The stator core of an eight-pole servo motor is a 70 mm stack of these sheets. Per year: 840,000.
- Rotor: 94.8 mm across its banding, magnets 38° wide, about 1.5 mWb a pole, up to 200 Hz in the core. Running clearance at least 0.7 mm.
- Winding: 36 coils in two layers, so 48 wires of 1.06 mm in each of 36 slots, with 0.25 mm insulation round them.
- Housing: aluminium, bored 160 mm, heated to 180 °C for assembly. The stack must hold 45.1 N m in it at 100 °C with nothing else to secure it.
- Sheets must line up in a stacking jig, and strip that is thicker on one edge must not make a crooked stack.

At this number a progressive die is the obvious tool, with 0.5 mm M400-50A to keep losses down at 200 Hz.

The bore is 96.4 mm, 0.8 mm clear of the rotor all round. Teeth are 4.6 mm wide with parallel sides. About 3.8 of them share a pole's flux, so they run at 1.5e-3 / (3.8 × 0.0046 × 0.070) = 1.2 T. Behind the slots 11.1 mm of iron carries half that flux at about 1 T. Each slot has some 109 mm² for 42 mm² of copper, and a 2.5 mm mouth through which the wires go in.

The outside is 160.25 mm. The hot housing opens by 0.6 mm, so the stack drops in, and at mid-tolerance about 0.1 mm of grip is left at 100 °C.

Four notches at 90° take the jig's bars. Since 36 slots divide by four, packs of sheets can be turned a quarter each, which evens out the strip's thickness.

The model, in build123d:

```python
"""Stator lamination."""

import functools
from math import cos, radians, sin, tan
from build123d import *

STATOR_SHRINK = 0.25
STATOR_OD = 160
STATOR_BORE = 96.4
SHEET = 0.5
SLOTS = 36
TOOTH = 4.6
SLOT_MOUTH = 2.5
SLOT_NECK, SLOT_TOP, SLOT_BOTTOM, SLOT_CORNER = 49.2, 50.2, 69, 1.25
STACK_NOTCH, STACK_NOTCHES = 2, 4


def polar(r, angle):
    return (r * cos(radians(angle)), r * sin(radians(angle)))


def circle_of(r, count, start=0):
    return [polar(r, start + 360 * k / count) for k in range(count)]


def outline(points, plane=Plane.XY):
    """A closed outline; a third number rounds that corner."""
    if sum(a[0] * b[1] - b[0] * a[1] for a, b in zip(points, [*points[1:], points[0]])) < 0:
        points = points[::-1]
    with BuildSketch(plane) as sketch:
        Polygon(*[p[:2] for p in points], align=None)
        for p in points:
            if len(p) > 2:
                fillet(sketch.vertices().sort_by_distance((p[0], p[1], 0))[0], p[2])
    return sketch.sketch


SLOT_LEAN = 180 / SLOTS


def slot_half(u, inset=0):
    """Half the slot's width at u from the axis, between parallel teeth."""
    return u * tan(radians(SLOT_LEAN)) - (TOOTH / 2 + inset) / cos(radians(SLOT_LEAN))


def slot_outline():
    side = [(STATOR_BORE / 2 - 1.5, SLOT_MOUTH / 2), (SLOT_NECK, SLOT_MOUTH / 2), (SLOT_TOP, slot_half(SLOT_TOP)), (SLOT_BOTTOM, slot_half(SLOT_BOTTOM), SLOT_CORNER)]
    return [*[(p[0], -p[1], *p[2:]) for p in side], *reversed(side)]


NOTCHES = circle_of(STATOR_OD / 2 + 0.5, STACK_NOTCHES, 45)


@functools.cache
def make_stator_lamination():
    with BuildPart() as sheet:
        with BuildSketch():
            Circle((STATOR_OD + STATOR_SHRINK) / 2)
            Circle(STATOR_BORE / 2, mode=Mode.SUBTRACT)
            with PolarLocations(0, SLOTS):
                add(outline(slot_outline()), mode=Mode.SUBTRACT)
            with Locations(*NOTCHES):  # they line the sheets up in the stacking jig, and clock the stack in the shrinking jig
                Circle(STACK_NOTCH, mode=Mode.SUBTRACT)
        extrude(amount=SHEET)
    return sheet.part


result = make_stator_lamination()
```
